- Inside a car charger, three mains wires run from the case to its cover. When the cover is lifted it may hang on them. This clamp keeps that pull off the terminals: allow 10 N.
- Wires: 6 mm² in soft silicone, 5.5 mm across, side by side at x = -7, 0 and 7. Datum: the plane of their axes.
- Below them is a fixed cradle, a web about 2.4 mm thick along the wires, with half-round troughs of 5.1 mm, whose top edge is 0.5 below the datum.
- Two bosses at x = ±15, 6.2 across, rise 1 above the datum and take 2.9 mm screws.
- The silicone must not be cut, and the clamp must find its place by feel, since the cover stands in the way.
- It touches mains wiring: insulating, V-0.
- One per charger, 20,000 a year.

Soft silicone must be gripped evenly, over some length and without an edge. The clamp is therefore a bridge with three half-round arches, 9 mm wide along the wires, moulded in PA6-GF30 V0. The material insulates and is stiff enough to hold the middle wire as well as the outer two.

The arches match the troughs at 5.1 mm, so each 5.5 mm wire is squeezed by 0.4 mm. They flare toward both ends, so a pulled wire first bends round a curve. Above each wire 2.2 mm of plastic remains at mid-width and 1.4 mm at the rounded mouths.

The flare alone would not keep the silicone safe from edges. It ends at about 10° to the wire, and a hanging cover can pull more steeply, over the rim. The lower edges of the arches, which run along the wires, would scrape down the silicone as the clamp is pressed home if they were square. Rims and lower edges are therefore rounded to a radius of 0.5 mm, and the outline of the underside with them.

The cradle is not yet safe. It backs only 2.4 mm of the clamp's 9 mm, and its trough edges are almost square where the wire is pressed on them. The designer of the case is asked to round all edges of the troughs to a radius of 0.5 mm before the parts are made. Each trough then has its full depth over only 1.4 mm of the wire.

The feet sit down hard on the bosses, which fixes the squeeze however firmly the screws are driven. Each foot has a seat 1 mm deep that tapers from 6.8 to about 6.4 mm. The clamp first rests on the round wires, with its seats about 0.4 mm above the bosses, and about 0.2 mm once the troughs are rounded too. Pressed down by hand, one foot after the other, each seat slips over its 6.2 mm boss and centres the clamp before a screw goes in. The screw holes are 3.2 mm.

The grip against 10 N is to be tested on wire from the reel.

The model, in build123d:

```python
"""Wire clamp. A tapered seat under each foot finds its boss."""

import math
from build123d import *

DRAFT = 0.6
BOSS_D = 6.2
CLEAR_D = 3.2
CLAMP_SPAN = 30
CLAMP_W = 9
CLAMP_T = 2.2
CLAMP_SEAT = 1
CLAMP_EDGE_R = 0.5  # no edge may cut the silicone
CLAMP_BORE, CLAMP_WAYS = 5.1, {"PE": -7, "L": 0, "N": 7}
CLAMP_HOLES = [(s * CLAMP_SPAN / 2, 0) for s in (-1, 1)]
CENTRE = [(0, 0)]
ON_BASE = (Align.CENTER, Align.CENTER, Align.MIN)
CUT = Mode.SUBTRACT


def slope(angle):
    return math.tan(math.radians(angle))


def cone(d, z0, z1, places=CENTRE, draft=DRAFT, mode=Mode.ADD):
    """Round bosses or holes, d across at z0 and narrowing toward z1 (widening, if the draft is negative)."""
    length = abs(z1 - z0)
    with Locations(*[Pos(x, y, z0) * Rot(0 if z1 > z0 else 180, 0, 0) for x, y in places]):
        if draft:
            Cone(d / 2, d / 2 - length * slope(draft), length, align=ON_BASE, mode=mode)
        else:
            Cylinder(d / 2, length, align=ON_BASE, mode=mode)


def rod(d, z0, z1, places=CENTRE, mode=Mode.ADD):
    cone(d, z0, z1, places, 0, mode)


def make_wire_ways():
    """The clamp's three bores, along y; they flare both ways, to about 10 degrees at the clamp's faces."""
    r, reach, flare = CLAMP_BORE / 2, CLAMP_W / 2 + 1, 0.6
    with BuildPart() as way:
        with BuildSketch():
            with BuildLine():
                ThreePointArc((r + flare, -reach), (r, 0), (r + flare, reach))
                Polyline((r + flare, reach), (0, reach), (0, -reach), (r + flare, -reach))
            make_face()
        revolve(axis=Axis.Y)
    return [Pos(x, 0) * way.part for x in CLAMP_WAYS.values()]


with BuildPart() as p:
    with BuildSketch(Plane.XZ):
        SlotCenterToCenter(2 * max(CLAMP_WAYS.values()), CLAMP_BORE + 2 * CLAMP_T)
    extrude(amount=CLAMP_W, both=True)
    with BuildSketch() as foot:
        SlotCenterToCenter(CLAMP_SPAN, CLAMP_W)
    extrude(amount=CLAMP_W, taper=1, mode=Mode.INTERSECT)
    extrude(foot.sketch, CLAMP_SEAT + CLAMP_T, taper=1)
    add(make_wire_ways(), mode=CUT)
    # Round the arches' rims and lower edges, and the underside's outline, which meets them at their corners
    arches = p.faces().filter_by(GeomType.TORUS)
    fillet([*p.edges().group_by(Axis.Z)[0], *[e for arch in arches for e in arch.edges()]], CLAMP_EDGE_R)
    cone(BOSS_D + 0.6, 0, CLAMP_SEAT, CLAMP_HOLES, 12, CUT)
    rod(CLEAR_D, 0, CLAMP_SEAT + CLAMP_T, CLAMP_HOLES, CUT)

result = p.part
```
